Inside each small wheel, two flanged ball bearings share one M4 axle screw, which is tightened hard. Something has to carry that squeeze between them, and that is your part.

The wheel's two outer faces are 21 mm apart, and a bearing flange sits against each. A bearing is 3 mm wide overall; the flange takes 0.6 mm of that. Inner rings have a 4 mm bore and are 5.4 mm across. The shields around them are set back 0.25 mm.

The clamp force is up to 1,250 N, and the wheel carries up to 32 N across the axle, possibly all on one bearing. None of the clamp force may reach the balls, even with the wheel's faces a tenth of a millimetre or two out, yet the wheel shouldn't rattle sideways by much. It works in dry indoor air, and we need 10,000 a year.

Length is what matters here. With no float at all, the space between the bearings is 21 + 2 x 0.6 - 2 x 3 = 16.2 mm. I make the sleeve 16.5 mm, so the wheel floats 0.3 mm between its flanges. That absorbs errors in the wheel's width, and the screw squeezes only inner rings and sleeve.

It is parted from drawn mild steel tube, 6 mm outside and 4.2 mm inside, then faced at both ends to hold the length. A 0.3 mm outside chamfer brings each end down to 5.4 mm, the size of the inner ring, so it can't touch the shield.

The end face is 9 mm². At 1,250 N that is 138 MPa. With 32 N on the far bearing, 18 mm away, bending adds about 59 MPa, and the sum is below S235's yield of 235 MPa. Blackening is enough against rust in dry rooms.

CAD program (CadQuery, mm):

```python
"""Bearing sleeve. Carries the axle screw's squeeze from one inner ring to the other."""

import cadquery as cq

SHEET = 2.5
TOOTH_ROWS = 18.5
DISC_GAP = TOOTH_ROWS - SHEET  # between the wheel's two discs, each SHEET thick
BEARING_W = 3
FLANGE_T = 0.6
END_FLOAT = 0.3  # of a wheel between its two flanges; it takes up the errors of discs, standoffs and sleeve, so the axle's squeeze never reaches the balls
BEARING_FACE = (DISC_GAP + END_FLOAT) / 2 + SHEET + FLANGE_T
SLEEVE_L = 2 * (BEARING_FACE - BEARING_W)
SLEEVE_D, SLEEVE_BORE = 6, 4.2
EDGE = 0.3

result = (
    cq.Workplane("XY")
    .circle(SLEEVE_D / 2)
    .extrude(SLEEVE_L)
    .edges("%CIRCLE")
    .chamfer(EDGE)
    .faces(">Z")
    .workplane()
    .hole(SLEEVE_BORE)
)
```
